A ring of white lamps lights the scene for a robot's camera. Their light must leave evenly, while the lens sees out clearly through the same front. Sizes count from the centre of that front.

- The pane lies inside a case opening of 76 × 52 mm with 17 mm corners.
- A frame with a 68 × 45 mm window covers its edge and is sealed to it. Two M3 screws pass through at (±21, 17), in two lugs of the frame, 13 mm across, that reach into its window.
- The lamps are 15 mm behind.
- The lens, 18 mm across, ends 1 mm behind at (0, -3). It looks through a coated glass disc, 18.9 mm across and 2 mm thick.
- A pilot lamp shows at (26, -11), through a 4.9 mm glass disc of the same thickness.
- Dust and splashes from outside; 1,000 a year.

A pane that scatters the lamps' light would also blur the picture, so lens and pilot lamp each get a hole of their own, 19 and 5 mm, with the clear glass glued in. That leaves 0.05 mm all round for the glue. The pane is 2 mm thick like the glass, which leaves the front flush and easy to wipe.

Opal acrylic scatters well. The part is flat, so a laser cuts outline and holes in one go and no mould is needed.

The outline is 75.2 × 51.2 mm, 0.4 mm smaller than the case all round. The frame still covers at least 3 mm of its edge for the seal. Two 3.4 mm holes let the frame's screws through, with 6.9 mm of acrylic left to the edge, as acrylic cracks easily from a hole close to a rim.

CAD program (build123d, mm):

```python
"""Diffuser. Its centre is at x = 0, y = -76; z = 0 is its back, and the front is at z = 2."""

from build123d import *

POD = (80, 56)
POD_CORNER = 19
POD_Y = -76
POD_WALL = 2
LENS_Y = -79
LENS_D = 19
PILOT_LAMP = (26, -87)
PILOT_D = 5
POD_POSTS = [(x, y) for y in (-59, -93) for x in (-21, 21)]
DIFFUSER = 2
CLEAR = {2: 2.4, 3: 3.4, 4: 4.5, 6: 6.6, 8: 9, 10: 11}


def rounded(size, corner, y=0, z=0, grow=0):
    with BuildSketch(Plane((0, y, z)), mode=Mode.PRIVATE) as sketch:
        RectangleRounded(size[0] + 2 * grow, size[1] + 2 * grow, corner + grow)
    return sketch.sketch.face()


with BuildPart() as pane:
    extrude(rounded(POD, POD_CORNER, POD_Y, grow=-POD_WALL - 0.4), DIFFUSER)
    for spot, d in (((0, LENS_Y), LENS_D), (PILOT_LAMP, PILOT_D), *((p, CLEAR[3]) for p in POD_POSTS[:2])):
        with Locations(spot):
            Hole(d / 2)

result = pane.part
```
